A 34.5 kg wafer robot hangs by this plate in a tool's deck, round its 100 mm mast. Zero is the mast's axis (x right, y rear) on the deck's top face: the deck has a 292.1 mm opening and three M6 threads on a 313.7 mm circle, one at the rear, and three M8 set screws in the plate, 6° beside them, stand on it for levelling; two posts with five M5 threads each end 4 mm lower round (±105, -21), the left dowelled, the right adjustable by 0.4 mm, and covers close round those 4 mm; a stay has one M5 at (-85, -100); the mast's collar and seals go 8 mm deep, 132 mm across, and the collar has four M3 threads on a 123 mm circle, at 45° to the axes; the lift screw's bearing, 22 x 6 mm, starts level with the posts' ends at (0, 76), ±1 mm. Round it the lift's end stop hangs by three M3 screws on a 41 mm circle, one at the rear and two 15° forward of its sides, and pushes up with an estimated 13.3 kN; the elbow passes 15.5 mm over the deck, wiping is with alcohol, and 300 are needed a year.

The plate must reach past the deck's screws and stay under the elbow. I mill it from 6061 aluminium, 338 mm across and 12 mm thick above the deck, which leaves the elbow 3.5 mm. The M6 heads are 6 mm high and would foul it, so they lie in counterbores 6.5 mm deep.

Below, a 4 mm step follows the body's outline and gives the covers an edge to close round. Two dowel holes place the left post. The right post's M5 screws pass through 5.8 mm holes, so it can shift 0.4 mm each way.

The bearing's seat is 7.2 mm deep, so 1.2 mm stays free for the 1 mm that it strays. The 104 mm bore clears the mast by 2 mm all round. Under the collar's recess 8 mm of metal remains (0.8 mm where the bearing's seat runs 1 mm under its edge), and the collar's screws come from below, out of the way of wiping.

The end stop pushes 97 mm behind the posts' centres, against ten M5 screws. If the plate tips about the posts' front edges, 31 mm before those centres, 13.3 kN x 128 mm is 1.70 kN m, and each of the four rear screws gets about 6.6 kN. The robot's stainless screws (A2-70) yield at 6.4 kN, so these ten are of steel 12.9, which yields at 15 kN. Unlike stainless ones they would rust under wiping, so they have a zinc flake coating; electroplating can make such hard steel brittle. That joint should be tested first.

The model, in CadQuery:

```python
"""Top flange."""

import math
import cadquery as cq

BODY_W = 250  # passes a deck opening of 292.1
BODY_R = 77  # front corners
REAR_R = 82  # the rear cover is wider by its lap; these corners pass the deck by 2.2
SHEET = 1.5
LAP = 8  # of each cover past the seam's screws
FLANGE_D = 338
FLANGE_T = 12
FLANGE_BEVEL = (6, 5.5)  # run, rise
FLANGE_PILOT = 4  # height of the step that the covers close round
FLANGE_BORE = 104
MOUNT_PCD = 313.7  # three-hole deck pattern for flange-mounted wafer robots
MOUNT_ANGLES = (-30, 90, -150)
MOUNT_SINK = 6.5  # takes the head of an ISO 4762 M6, which the elbow passes over
LEVEL_ANGLES = (-36, 96, -144)
COLLAR_SEAT_D = 132
COLLAR_SEAT_H = 8
COLLAR_PCD = 123
POST_X = 105
POST_Y = -21
POST_SCREW_STEP = (6, 23)  # from the middle screw, in x and y
POST_OUT = BODY_W / 2 - SHEET
HEAD_DOWEL_X = POST_X
DOWEL_STEP = 12
DOWEL_D = 5
DOWEL_SEAT = 8
FLOAT_HOLE_D = 5.8  # ISO 273 coarse: the right post has no dowels, and is set to the carriage
STAY_X = -85
STAY_SCREW_Y = -100
STOP_TUBE_PCD = 41
SCREW_Y = 76
SCREW_FLOAT = 1.2  # free over its end and the top bearing, for the length tolerances of screw, posts and bracket
GAP = 0.5
BEARING_6900 = (10, 22, 6)
PITCH = {2: 0.4, 2.5: 0.45, 3: 0.5, 4: 0.7, 5: 0.8, 6: 1, 8: 1.25}
CLEARANCE = {2: 2.4, 2.5: 2.9, 3: 3.4, 4: 4.5, 5: 5.5, 6: 6.6}
COUNTERBORE = {3: 6, 4: 8, 5: 10, 6: 11}
SINK = {3: 3.5, 4: 4.5, 5: 5.5}  # depth of the counterbore
LEAD_IN = 0.5
OUTER_CHAMFER = 0.3  # on the cut edges that a hand meets
PRESS = 0.02  # added to the dowel holes, which slip over their pins
BOTH = (-1, 1)


def polar(r, angle):
    return r * math.cos(math.radians(angle)), r * math.sin(math.radians(angle))


def on_circle(pcd, angles, centre=(0, 0)):
    return [(centre[0] + x, centre[1] + y) for x, y in (polar(pcd / 2, a) for a in angles)]


def bolt_circle(pcd, count, start=0, centre=(0, 0)):
    return on_circle(pcd, [start + 360 * k / count for k in range(count)], centre)


def corners(w, h, centre=(0, 0)):
    return [(centre[0] + i * w / 2, centre[1] + j * h / 2) for i in BOTH for j in BOTH]


def core_outline(plan):
    """What the two covers close round; it widens gently behind their lap."""
    side = BODY_W / 2
    front, rear = POST_OUT - (BODY_R - SHEET), POST_OUT - (REAR_R - SHEET)  # where the corners' arcs begin, in y
    rear_x = side - (REAR_R - SHEET)
    return (
        plan.moveTo(-front, -POST_OUT)
        .lineTo(front, -POST_OUT)
        .tangentArcPoint((POST_OUT, -front), relative=False)
        .lineTo(POST_OUT, LAP + GAP)
        .lineTo(side, 3 * LAP)
        .lineTo(side, rear)
        .tangentArcPoint((rear_x, POST_OUT), relative=False)
        .lineTo(-rear_x, POST_OUT)
        .tangentArcPoint((-side, rear), relative=False)
        .lineTo(-side, 3 * LAP)
        .lineTo(-POST_OUT, LAP + GAP)
        .lineTo(-POST_OUT, -front)
        .tangentArcPoint((-front, -POST_OUT), relative=False)
        .close()
    )


POST_HOLES = corners(2 * POST_SCREW_STEP[0], 2 * POST_SCREW_STEP[1]) + [(0, 0)]  # for screws of class 12.9, since the lift's end stop pulls on them
LEFT_POST_HOLES, RIGHT_POST_HOLES = ([(side * POST_X + x, POST_Y + y) for x, y in POST_HOLES] for side in BOTH)
FLANGE_DOWELS = [(-HEAD_DOWEL_X, POST_Y + side * DOWEL_STEP) for side in BOTH]
STAY_HOLE = (STAY_X, STAY_SCREW_Y)
STOP_TUBE_HOLES = on_circle(STOP_TUBE_PCD, (-15, 90, 195), (0, SCREW_Y))
COLLAR_HOLES = bolt_circle(COLLAR_PCD, 4, 45)

r, (run, rise) = FLANGE_D / 2, FLANGE_BEVEL
through = FLANGE_T + FLANGE_PILOT
top = cq.Workplane("XY", origin=(0, 0, FLANGE_T))
bottom = cq.Workplane("XY", origin=(0, 0, -FLANGE_PILOT))

flange = (
    cq.Workplane("XZ")
    .polyline([(0, 0), (r - OUTER_CHAMFER, 0), (r, OUTER_CHAMFER), (r, FLANGE_T - rise), (r - run, FLANGE_T), (0, FLANGE_T)])
    .close()
    .revolve(360, (0, 0, 0), (0, 1, 0))
)
core = core_outline(cq.Workplane("XY", origin=(0, 0, -FLANGE_PILOT))).extrude(FLANGE_PILOT)
flange = flange.union(core)

# bore and collar seat
flange = (
    flange.copyWorkplane(top)
    .pushPoints([(0, 0)])
    .cboreHole(FLANGE_BORE, COLLAR_SEAT_D, COLLAR_SEAT_H)
    .faces(">Z")
    .edges(cq.selectors.RadiusNthSelector(0))
    .chamfer(OUTER_CHAMFER)
)

# holes from above
flange = (
    flange.copyWorkplane(top)
    .pushPoints(on_circle(MOUNT_PCD, MOUNT_ANGLES))
    .cboreHole(CLEARANCE[6], COUNTERBORE[6], MOUNT_SINK)
    .pushPoints(on_circle(MOUNT_PCD, LEVEL_ANGLES))
    .hole(8)
    .pushPoints(LEFT_POST_HOLES + [STAY_HOLE])
    .cboreHole(CLEARANCE[5], COUNTERBORE[5], SINK[5])
    .pushPoints(RIGHT_POST_HOLES)
    .cboreHole(FLOAT_HOLE_D, COUNTERBORE[5], SINK[5])
)

# holes from below
flange = (
    flange.copyWorkplane(bottom)
    .pushPoints(COLLAR_HOLES)
    .circle(CLEARANCE[3] / 2)
    .cutBlind(through)
    .pushPoints(COLLAR_HOLES)
    .circle(COUNTERBORE[3] / 2)
    .cutBlind(SINK[3])
    .pushPoints(FLANGE_DOWELS)
    .circle((DOWEL_D + PRESS) / 2)
    .cutBlind(DOWEL_SEAT)
    # blind threads, drilled two pitches deeper
    .pushPoints(STOP_TUBE_HOLES)
    .circle((3 - PITCH[3]) / 2)
    .cutBlind(7 + 2 * PITCH[3])
    .pushPoints(STOP_TUBE_HOLES)
    .circle(3 / 2)
    .cutBlind(7)
    # floating seat
    .pushPoints([(0, SCREW_Y)])
    .circle(BEARING_6900[1] / 2)
    .cutBlind(BEARING_6900[2] + SCREW_FLOAT)
    .edges(cq.selectors.NearestToPointSelector((0, SCREW_Y, -FLANGE_PILOT)))
    .chamfer(LEAD_IN)
)

result = flange
```
